Inside a key cylinder, small sliding plates lock the plug to its shell until the right key draws them in. This one answers to an uncut place on the key.

From the plug's axis: the plug is 12 mm across, in a 12.1 mm bore. The plate's slot runs right across it, 5.3 mm wide and 1.0 mm high at its narrowest. The key is 2 mm thick and lies from 2.5 mm on the left to 3.7 mm on the right. With it in, the plate must be flush; without it, a spring moves the plate 1.4 mm left into a groove in the shell. The spring is 1.9 mm across, sits 3.65 mm to one side in a 2.1 mm pocket that ends 2.7 mm to the right, and pushes left with under 1 N. With the key in, it is pressed to a length of 4.0 mm.

A lock takes from none to five, by its code: about 170,000 a year. It must not rust or stick.

Brass strip, 0.8 mm thick, slides well on zinc, doesn't rust and stamps cleanly. Tumbling takes off the burrs that would make the plate stick.

The plate is 5.2 mm wide, and its ends are rounded to 5.9 mm from the centre, just inside the plug's surface. Shifted 1.4 mm, it stands 1.3 mm out of the plug and blocks it.

The window is 6.5 x 2.6 mm, with play round the 2 mm key. Its right edge is 3.7 mm from the centre, exactly where the uncut key edge lies, so the key holds the plate flush against the spring. At least 1.3 mm of metal stays round the window, more than the strip's thickness, as punching needs.

A tab on one side reaches out to 4.5 mm, into the spring's pocket, and gives the coil a face to push on.

The part in CadQuery (millimetres):

```python
"""Wafer A."""

from math import cos, radians, tan
import cadquery as cq

WAFER_T = 0.8
WAFER_W = 5.2
WAFER_R = 5.9
TAB_X, TAB_Y, TAB_W = -1.3, 4.5, 1.3
CODE_STEP = 0.7
BLADE_W = 6.2
BLADE_T = 2
KEYWAY_X = 0.6


def box_corners(x, y, length, width, radius):
    return [(x + i * length / 2, y + j * width / 2, radius) for i, j in ((-1, -1), (1, -1), (1, 1), (-1, 1))]


def rounded(corners):
    """A plate of the wafer's thickness from corners (x, y, radius)."""
    body = (
        cq.Workplane("XY", origin=(0, 0, -WAFER_T / 2))
        .polyline([c[:2] for c in corners])
        .close()
        .extrude(WAFER_T)
    )
    for x, y, radius in corners:
        if radius:
            body = body.edges("|Z").edges(cq.selectors.NearestToPointSelector((x, y, 0))).fillet(radius)
    return body


def wafer_outline():
    crown, side = WAFER_R / cos(radians(22)), WAFER_W / 2
    end = crown - side * tan(radians(22))
    return [(crown, 0, WAFER_R), (end, side, 0.15), (TAB_X, side, 0.1), (TAB_X, TAB_Y, 0.2), (TAB_X - TAB_W, TAB_Y, 0.4),
            (TAB_X - TAB_W, side, 0.4), (-end, side, 0.15), (-crown, 0, WAFER_R), (-end, -side, 0.15), (end, -side, 0.15)]


def wafer_window(code):
    return box_corners(KEYWAY_X - 0.15 - code * CODE_STEP, 0, BLADE_W + 0.3, BLADE_T + 0.6, 0.3)


code = 0

result = rounded(wafer_outline()).cut(rounded(wafer_window(code)))
```
